- Stands under the head of a bolt that joins a crane's girder to its end carriage. It lengthens the bolt, so that settling of the joint costs less preload. The bolt should stretch at least twice as far as without it.
- Bolt: M20, class 10.9, threaded to the head, 30 across flats. Tightened to 0.7 × 900 × 245 = 154 kN.
- Clamped below the sleeve: a 40 mm plate with a Ø22 hole, an 8 mm beam wall and a 3 mm washer.
- Neighbouring bolts are 60 apart; the plate's edge is 50 from the bolt's axis.
- The preload is constant. The crane's travel adds shocks and vibration.
- 2,400 a year.

Without a sleeve the bolt clamps only 51 mm and stretches by 154,000 × 51/(210,000 × 245) = 0.15 mm. A few hundredths of settling in the faces would take a good part of that. With 80 mm of sleeve and a 4 mm washer on top it clamps 135 mm and stretches by 0.40 mm, so the same settling costs less than half the share.

The outside is 40 mm. At the chamfered lower end this leaves 788 mm², or 195 N/mm², and spreads the force on the plate round its larger hole. Between neighbours 20 mm stay free.

The bolt's head presses harder, on a ring of less than 280 mm²: over 154,000/280 = 550 N/mm². The washer is hardened to bear that, and passes the force to the sleeve over 729 mm², at 211 N/mm². Mild steel S235 yields at about 225 in this thickness, which is too close, so the sleeve is C45, which yields at about 305.

It is turned, with a 21 mm bore and both ends faced square, since a slanting end would bend the bolt.

Without the washer, the bore's sharp edge would meet the fillet under the bolt's head. That fillet has a radius of at least 0.8 mm and may reach out to Ø22.4, but the bore leaves only 0.5 mm round the bolt. The edge would notch the bolt at one of its weak places, second only to the first thread in the nut. So a hardened washer 21 × 37 × 4 (EN 14399-6) lies between head and sleeve, its chamfered side toward the head. One is ordered with each sleeve. The bolt, 160 mm long, still reaches through its 18 mm nut, with 7 mm to spare. A chamfer in the sleeve alone won't do: it would leave the head a ring of 230 mm², or 670 N/mm², and untempered C45 has a tensile strength of about 580.

CAD program (CadQuery, mm):

```python
"""Bolt sleeve."""

import cadquery as cq

SLEEVE_BORE, SLEEVE_D, SLEEVE_L = 21, 40, 80

inner = SLEEVE_BORE  # a hardened washer on top keeps its sharp edge off the fillet under the bolt's head
outer = SLEEVE_D
height = SLEEVE_L
edge = 1

result = (
    cq.Workplane("XY")
    .circle(outer / 2)
    .extrude(height)
    .faces("<Z or >Z")
    .edges()
    .chamfer(edge)
    .cut(cq.Workplane("XY").circle(inner / 2).extrude(height))
)
```
